A toy's folded card body needs a stiff bottom that joins it to the brush it stands on. With the datum at the middle and y to the rear, the body's hem is 60 x 72 mm, with 8 mm glue flaps turned inward. Two tongues, 12 mm wide, 3 mm long and leaning 15 degrees outward, point down from the flaps with their inner faces at y -26.1 and 26.3. Below is the brush's flat back, 40 mm in diameter, for glue. A motor already fixed there, 20 x 34 mm, comes up through the middle. Its two feet reach to x ±15.3 at y -6; they are 7.8 mm wide, 9 mm high and lean 5 degrees forward. A 2.4 mm cord knot at y 17.6 must pass as well. A tug puts 13 N into this piece, in its own plane. Children assemble it; 50,000 a year.

Everything this piece does happens in its plane, so it is flat board, cut with all its openings in one stroke of a steel-rule die. At 1.5 mm it is stiff enough to press flaps against.

The outline repeats the hem, 60 x 72 mm. The motor's window is 20.8 x 34.8 mm and stays loose; the cut-outs for the feet, with 0.2 mm on each side, do the locating. Beyond that play they are 0.8 mm longer than the feet are wide, because the feet lean. A square notch at the rear lets the knot through.

Each slot is 12.4 x 3 mm, wide enough for a leaning tongue. The tongue bears on the slot's inner edge, so front and rear together centre the body without measuring by the child.

CAD program (CadQuery, mm):

```python
"""Floor."""

from math import atan, degrees, radians, sin, sqrt, tan
import cadquery as cq

CARD, CORNER_R = 0.4, 0.5
CREASE_R = 0.4
HEM_W = 60
HEM_D = 72
BODY_H = 48.5
TOP_FRONT = -19
TOP_BACK = 30
FLAP_W = 8
TONGUE_W = 12
FLOOR_T, FLOOR_SLOT = 1.5, 3  # white board, whose edge shows under the hem
CARD_PLAY, WINDOW_PLAY = 0.2, 0.4  # on each side: of what locates a card piece, and of the motor in the floor's window
KNOT_D = 2.4
MOUNT_X, MOUNT_Y, MOUNT_D, MOUNT_H = 12.8, -6, 5, 7
FOOT_T = 2
FOOT_PLAY = 0.2
INNER_LEAN = 5
CASE_D = 34
CASE_HALF = 10
CASE_WALL = 1.2
GUIDE_D = 1.5
FRONT_INSET = HEM_D / 2 + TOP_FRONT
BACK_INSET = HEM_D / 2 - TOP_BACK
FOOT_W, FOOT_REACH = MOUNT_D + 2 * (FOOT_PLAY + CASE_WALL), MOUNT_X + MOUNT_D / 2
GUIDE_X = (CASE_D - CASE_WALL) / 2
STOP_X = GUIDE_X + sqrt((KNOT_D + CASE_WALL) ** 2 - (GUIDE_D + CASE_WALL) ** 2) / 2  # the stop knot, seated in the guide


def lean(inset):
    return degrees(atan(inset / BODY_H))


def setback(angle):
    """From the sharp outer corner of a fold to where its radius begins."""
    return (CREASE_R + CARD) * tan(radians(angle / 2))


def rounded_plate(width, depth, y=0):
    return (
        cq.Workplane("XY")
        .center(0, y)
        .rect(width, depth)
        .extrude(FLOOR_T)
        .edges("|Z")
        .fillet(CORNER_R)
    )


foot_lean = (MOUNT_H + FOOT_T) * sin(radians(INNER_LEAN))

# the window passes over motor and stop knot, and is located by the motor's feet
floor = (
    rounded_plate(HEM_W, HEM_D)
    .cut(rounded_plate(2 * (CASE_HALF + WINDOW_PLAY), CASE_D + 2 * WINDOW_PLAY))
    .cut(rounded_plate(2 * KNOT_D, 2 * KNOT_D, STOP_X))
    .cut(rounded_plate(2 * (FOOT_REACH + CARD_PLAY), FOOT_W + foot_lean + 2 * CARD_PLAY, MOUNT_Y - foot_lean / 2))
)

# each tongue bears on the inner edge of its slot
for side, inset in ((-1, FRONT_INSET), (1, BACK_INSET)):
    tongue = HEM_D / 2 - setback(90 + lean(inset)) - FLAP_W - CREASE_R - CARD
    floor = floor.cut(
        rounded_plate(TONGUE_W + 2 * CARD_PLAY, FLOOR_SLOT, side * (tongue - CARD_PLAY + FLOOR_SLOT / 2))
    )

result = floor
```
